Where the camera head stands on the mast, water must not get in. The head's aluminium base is 98 by 130 mm with 6 mm corners. Its hollow underside opens over 82 by 62 mm, in the middle. It sits 1 mm above a printed plastic cap. Four metal spacers, 12 mm in diameter, at ±37 mm along the 98 side and ±53 mm along the 130 side, come up through the cap and fix that gap. Cables pass through the middle.

The part you design closes the gap. It must also press the cap down on the plate below it, since nothing else does there. The bolts must stay metal to metal. Pipes drip on this joint, and the head comes off for repair now and then. We need 100 a year.

The spacers fix the gap at 1 mm, so the seal only has to be a little thicker and soft. I take closed-cell foam, which does not soak up water, 1.5 mm thick. Squeezed by a third, it fills the gap and pushes the cap down, while the spacers still carry the bolts' force.

It is laser cut from sheet, so there is no die to pay for at 100 a year.

The outline matches the base, 98 by 130 mm with 6 mm corners, and the middle is open over 82 by 62 mm for the cables. That leaves a land 8 mm wide along the long edges and 34 mm at the ends.

The holes are 12.6 mm, 0.3 mm clear of each spacer all round, so no foam gets under the metal. Outside each hole 5.7 mm of foam remains, which keeps drips from the spacers.

The model, in OpenSCAD:

```openscad
// Base gasket. It seals the head to the cap, and keeps the cap down on the mast's plate.

$fn = 96;
eps = 0.01;

SIDES = [-1, 1];  // right, left
BASE = [98, 130];
BASE_SCREW = [37, 53];
BASE_POCKET = [82, 62];
BASE_GAP = 1;
HEAD_SPACER_D = 12;

t = 1.5 * BASE_GAP;

module plate(size, z0, z1, radius) {
    translate([0, 0, z0])
        linear_extrude(z1 - z0)
            offset(r = radius)
                square([size[0] - 2 * radius, size[1] - 2 * radius], center = true);
}

module grid(x, y) {
    for (a = SIDES, b = SIDES)
        translate([a * x, b * y, 0])
            children();
}

difference() {
    plate(BASE, 0, t, 6);
    plate(BASE_POCKET, -eps, t + eps, 12);
    grid(BASE_SCREW[0], BASE_SCREW[1])
        translate([0, 0, -eps])
            cylinder(d = HEAD_SPACER_D + 0.6, h = t + 2 * eps);
}
```
